An RF matching network is built on an aluminium deck above the lid of a vacuum chamber. Four equal posts carry the deck and earth it to the lid. Heights are from the lid's upper face.
- Lid: stainless, with a blind M8 hole, 15 mm deep and threaded for 14 mm, for each post. The lid's other side is in vacuum, so nothing can be fitted from there.
- Deck: 4 mm thick, underside at 113 mm, with a 6.6 mm hole over each post. It is lifted off upward for service.
- Beside the two front posts, a clamp ring's rim comes within 12.7 mm of the post's axis.
- Load: about 6 kg of deck and network, and a hand's push of 100 N sideways at the deck, shared by the four.
- The posts carry return current at 13.56 MHz, so their ends must conduct.
- Dry air, 80 posts a year.

The lid can't be drilled through, so each post brings its own M8 stud and screws in from above. The stud is 12 mm long in a 15 mm hole, which lets the post's shoulder seat before the tip touches bottom. A 2 mm relief behind the shoulder keeps the thread's run-out from holding it off.

The body is a 16 mm round, 113 mm high. It clears the clamp ring by 4.7 mm and gives the deck a flat seat round the screw. On top, an M6 thread 16 mm deep takes that screw, so the deck comes off while the posts stay.

That holds only if the posts are tight: a finger-tight shoulder is a poor earth and may turn out with the screw. A plain round body would give a spanner no grip, so the post has two flats 13 mm across, from 85 to 95 mm above the lid. There the spanner swings over the clamp ring, and the flats end 2 mm below the M6 hole.

Weight is no issue at 15 N a post. The push is 25 N a post. Even if the shoulder gave no support, the stud's 6.2 mm root would see 25 × 113 / 23.4 = 121 MPa, half of what 6061-T6 bears.

I turn the posts from 6061 and leave them bare. Paint or anodising would insulate the two end faces that carry the current.

The model, in FreeCAD:

```python
"""Deck post."""

import FreeCAD as App
import Part
from FreeCAD import Vector
import math

LID_TOP = 1327
DECK_Z = 1440
PITCH = {3: 0.5, 4: 0.7, 5: 0.8, 6: 1, 8: 1.25, 10: 1.5, 12: 1.75, 16: 2}


def rod(d, start, end):
    return Part.makeCylinder(d / 2, end - start, Vector(0, 0, start))


def stud(m, shoulder, tip):
    """A male thread from its shoulder down: relief, thread and chamfer."""
    pitch = PITCH[m]
    root, relief = round(m - 1.4 * pitch, 1), math.ceil(1.6 * pitch)
    chamfer = (m - root) / 2
    return [
        rod(root, shoulder - relief, shoulder),
        rod(m, tip + chamfer, shoulder - relief),
        Part.makeCone(root / 2, m / 2, chamfer, Vector(0, 0, tip)),
    ]


def spanner_flats(across, start, end):
    """What is cut away on either side of a round body."""
    return [Part.makeBox(10, 2 * across, end - start, Vector(x, -across, start)) for x in (across / 2, -across / 2 - 10)]


def make_deck_post():
    height = DECK_Z - LID_TOP
    post = rod(16, 0, height).multiFuse(stud(8, 0, -12))
    post = post.cut(rod(6, height - 16, height))
    for side in spanner_flats(13, 85, 95):  # to tighten the post on its shoulder
        post = post.cut(side)
    return post.removeSplitter()


result = make_deck_post()
Part.show(result)
```
